On the outside of a robot's aluminium hull wall, this part locates a track idler's axle and slides with it when the track is tensioned. From the axle's centre, positive toward the robot's middle, the axle moves 4 mm outward for tension and 8 mm inward to release the track.

Behind the part the wall has two level slots: one 6.6 mm high from −7.3 to 11.3 mm for an M6 axle bolt, one 5.5 mm high from 53.3 to 70.7 mm for an M5 locking bolt, 60 mm from the axle. Mud must not enter through them while the track is tight. The axle has a 20 mm collar and a 10 mm spigot, 1.6 mm long. Its bolt clamps with about 4.2 kN. A hand must be able to pull the idler inward. 400 a year.

The axle's collar would bear on the edges of an open slot in soft aluminium, so a harder plate has to bridge it. I cut it from 2 mm stainless 304. Under the collar the clamp load makes 4200 N / 231 mm² = 18 MPa.

A 10.3 mm hole takes the spigot, which at 1.6 mm stays inside the plate's thickness and does not touch the wall. A 5.5 mm hole takes the locking bolt, so the plate cannot turn about the axle.

The plate is 26 mm high and rounded at the axle. It reaches 13 mm beyond the axle and 80 mm the other way. At full outward travel its flat still runs to 72 mm, past the end of the second slot, so both slots stay covered in use. With the idler pulled fully in, the first slot shows a little, but then the track is off.

The inner end is bent up to a tab, 14 mm high over the wall, for pulling the idler back.

The model, in CadQuery:

```python
"""Tension plate. Carries the axle and covers the wall's slots; its tab draws the idler back to take the track off."""

import cadquery as cq

CLEAR = {3: 3.4, 4: 4.5, 5: 5.5, 6: 6.6}  # clearance holes by thread
TENSION_T, TENSION_H, TENSION_REACH, TENSION_TAB, TENSION_R = 2, 26, 80, 14, 2
LOCK_BOLT_AT = 60  # beyond the wheel's rim, where a socket reaches it through the track's loop
SPIGOT_HOLE = 10.3

bend = TENSION_R + TENSION_T  # outside radius of the fold
inner = TENSION_REACH - TENSION_T  # inside face of the tab

tension = (
    cq.Workplane("XZ")
    .moveTo(0, 0)
    .lineTo(TENSION_REACH - bend, 0)
    .tangentArcPoint((TENSION_REACH, bend), relative=False)
    .lineTo(TENSION_REACH, TENSION_TAB)
    .lineTo(inner, TENSION_TAB)
    .lineTo(inner, bend)
    .tangentArcPoint((TENSION_REACH - bend, TENSION_T), relative=False)
    .lineTo(0, TENSION_T)
    .close()
    .extrude(TENSION_H / 2, both=True)
    .union(cq.Workplane("XY").circle(TENSION_H / 2).extrude(TENSION_T))
)

result = (
    tension.copyWorkplane(cq.Workplane("XY", origin=(0, 0, TENSION_T)))
    .pushPoints([(0, 0)])
    .hole(SPIGOT_HOLE)
    .pushPoints([(LOCK_BOLT_AT, 0)])
    .hole(CLEAR[5])
)
```
